- Latches one side of a tap-off box to its trunking; worked by hand. 20,000 a year.
- Datum: shaft axis; x outward, z off the trunking, mm.
- Shaft: 6 mm, flat 1.7 from the axis toward +x. Turning it 20° opens this hook and a second one.
- Trunking: side at x −9.5; a lip rises inward from z −23.3 there at 35°. Pull: 65 N.
- Box floor: z −7 to −5.5, slot 2.6 wide, from x −10.5 outward; the lever goes up through it. A rubber seal 2 thick lies on the floor and grips the hook's neck. Side wall: x 6.5.
- Cable entry in the front wall: 32.5 hole, centre x −21.5, z 17; the shut hook must leave it free.
- Return spring: bore 8.2, at z 35, pushes outward, 17 N.
- Catch: leaf at z 44, window x −24 to −17.5; holds the hook open.
- Lid bar, when shut: outer face x −2.3, from z 51.5 up, foot 22 wide inward. It must block the hook. An open hook must stop the bar over 10 short of shut.

The barb reaches 4.2 mm under the lip and slopes at the same 35°, 0.8 mm below it. The lip's push then passes the axis on the side that turns the hook shut. A flat-topped barb would be pushed open.

At the barb's root the load gives 65 N x 5.7 mm / 25 mm³ = 15 MPa, so 2 mm S355 is ample. The hook is stamped, folded and zinc-plated.

The lever rises 73 mm. Shut, it stands 0.8 mm outside the lid's bar, so the hook can turn only 0.7° and the barb moves 0.25 mm. Fully open, its top is still at z 70, where it stops the bar 19 mm short of shut.

A flange 42 mm high is folded from the lower end for the fingers. It reaches 52 mm below the axis, so a light pull turns both hooks. A 7 mm tang centres the spring, and a sloping tooth lifts the catch and drops into its window.

The model, in FreeCAD:

```python
"""Front hook."""

import math
import FreeCAD as App
import Part
from FreeCAD import Vector

HOUSING_W = 167
HOUSING_T = 1
BAND_H = 13
SEAM_SLOPE = 35
BOX_W = 202
BOX_T = 1.5
FOOT_H = 1.5
SHAFT_X = 93
SHAFT_Z = 7
SHAFT_D = 6
SHAFT_FLAT = 1.7
KEY_PLAY = 0.04
HOOK_T = 2
HOOK_HUB = 5
HOOK_BEND = 3
HOOK_REACH, HOOK_SHANK = 4.2, -8
HOOK_BARB = 3  # it lies 0.8 under the sloping lip, whose push passes below the shaft and so turns the hook shut
HOOK_SEAL_T = 2
HOOK_NECK, HOOK_NECK_Z = (-6.5, 3), (BOX_T - SHAFT_Z, BOX_T + HOOK_SEAL_T - SHAFT_Z)  # where it passes the seal
HOOK_SEAT = -SHAFT_Z - FOOT_H - BAND_H - 2 * HOUSING_T * (math.tan(math.radians(45 + SEAM_SLOPE / 2)) - 1)
HOOK_TIP = HOUSING_W / 2 - HOOK_REACH - SHAFT_X
FRONT_HOOK = ((HOOK_TIP, -25), (-8, -32), (-2, -32), (-2, -52))
HOOK_FLANGE, HOOK_FLANGE_TOP = 12, -10
LEVER_H, LEVER_W, LEVER_STEM, LEVER_WAIST, WAIST_Z = 73, 8, 5, 3, (14.5, 18)  # the waist leaves the front cable entries free
LEVER_OUT = BOX_W / 2 - BOX_T - SHAFT_X
HOOK_SPRING_Z = 35
TANG = (4, 7)
TOOTH = ((-0.7, 45.3, 1), (-3.3, 50, 0.8), (-10.2, 45.3), (-10.2, 44.5), (-LEVER_WAIST, 42.5))  # on the lever, for the catch


def lean(height, draft):
    return height * math.tan(math.radians(draft))


def outline(points, y):
    """A flat outline; a third number rounds that corner."""
    corners = [Vector(p[0], y, p[1]) for p in points]
    bends = []
    for k, corner in enumerate(corners):
        if len(points[k]) == 3:
            r = points[k][2]
            before = (corners[k - 1] - corner).normalize()
            after = (corners[(k + 1) % len(corners)] - corner).normalize()
            half = before.getAngle(after) / 2
            setback = r / math.tan(half)
            middle = corner + (before + after).normalize() * (r / math.sin(half) - r)
            bends.append((corner + before * setback, middle, corner + after * setback))
        else:
            bends.append((corner, None, corner))
    edges = []
    for (start, middle, end), following in zip(bends, bends[1:] + bends[:1]):
        if middle is not None:
            edges.append(Part.Arc(start, middle, end).toShape())
        edges.append(Part.LineSegment(end, following[0]).toShape())
    return Part.Face(Part.Wire(edges))


def folded(x, z, t, r, reach):
    """The section of a sheet t thick that runs along x and bends towards +y at x, with inside radius r."""
    inner, outer = r, r + t
    centre = t / 2 + r
    s = math.sqrt(0.5)
    a, b = Vector(x - 1, -t / 2, z), Vector(x, -t / 2, z)
    c, d = Vector(x + outer, centre, z), Vector(x + outer, reach, z)
    e, f = Vector(x + inner, reach, z), Vector(x + inner, centre, z)
    g, h = Vector(x, t / 2, z), Vector(x - 1, t / 2, z)
    return Part.Face(Part.Wire([
        Part.LineSegment(a, b).toShape(),
        Part.Arc(b, Vector(x + outer * s, centre - outer * s, z), c).toShape(),
        Part.LineSegment(c, d).toShape(),
        Part.LineSegment(d, e).toShape(),
        Part.LineSegment(e, f).toShape(),
        Part.Arc(f, Vector(x + inner * s, centre - inner * s, z), g).toShape(),
        Part.LineSegment(g, h).toShape(),
        Part.LineSegment(h, a).toShape(),
    ]))


def keyed_hole():
    # The flat faces the side wall, and leaves room there for the brass locknuts of the cable glands.
    r = SHAFT_D / 2 + KEY_PLAY
    x = SHAFT_FLAT + KEY_PLAY
    z = math.sqrt(r ** 2 - x ** 2)
    top, bottom = Vector(x, -HOOK_T, z), Vector(x, -HOOK_T, -z)
    arc = Part.Arc(top, Vector(-r, -HOOK_T, 0), bottom).toShape()
    key = Part.LineSegment(bottom, top).toShape()
    return Part.Face(Part.Wire([arc, key])).extrude(Vector(0, 2 * HOOK_T, 0))


HOOK_THROAT = [(-HOOK_HUB, HOOK_HUB / 2), *[(HOOK_NECK[0], z) for z in HOOK_NECK_Z[::-1]], (HOOK_SHANK, -SHAFT_Z), (HOOK_SHANK, HOOK_SEAT, 1),
               (HOOK_TIP + HOOK_BARB, HOOK_SEAT, 1), (HOOK_TIP, HOOK_SEAT + lean(HOOK_BARB, SEAM_SLOPE))]
HOOK_NAPE = [(HOOK_NECK[1], HOOK_FLANGE_TOP + HOOK_T), (HOOK_NECK[1], HOOK_NECK_Z[1]), (HOOK_HUB, HOOK_NECK_Z[1] + HOOK_HUB - HOOK_NECK[1])]

# Its flange, pulled outward with 25 N at the tip, frees both hooks of its side and clicks them into the catch; the shut lid blocks its lever.
hub, bottom, low, high = HOOK_HUB, FRONT_HOOK[-1][1], HOOK_SPRING_Z - TANG[1] / 2, HOOK_SPRING_Z + TANG[1] / 2
root, head, stem, waist = hub - HOOK_T - HOOK_BEND, LEVER_H - 2 * LEVER_W, LEVER_OUT - LEVER_STEM, -LEVER_WAIST
blank = [*HOOK_THROAT, *FRONT_HOOK, (root, bottom), (root, HOOK_FLANGE_TOP + HOOK_T), *HOOK_NAPE, (hub, low), (LEVER_OUT, high),
         (LEVER_OUT, LEVER_H, 2), (LEVER_OUT - LEVER_W, LEVER_H, 3), (LEVER_OUT - LEVER_W, head), (stem, head - LEVER_STEM), (stem, TOOTH[0][1], 1), *TOOTH,
         (waist, high), (waist - TANG[0], high, 2), (waist - TANG[0], low, 2), (waist, low), (waist, WAIST_Z[1]), (-hub, WAIST_Z[0])]
hook = outline(blank, -HOOK_T / 2).extrude(Vector(0, HOOK_T, 0))
flange = folded(root, bottom, HOOK_T, HOOK_BEND, HOOK_FLANGE).extrude(Vector(0, 0, HOOK_FLANGE_TOP - bottom))
hook = hook.fuse(flange).removeSplitter()
hook = hook.cut(keyed_hole())

result = hook
Part.show(result)
```
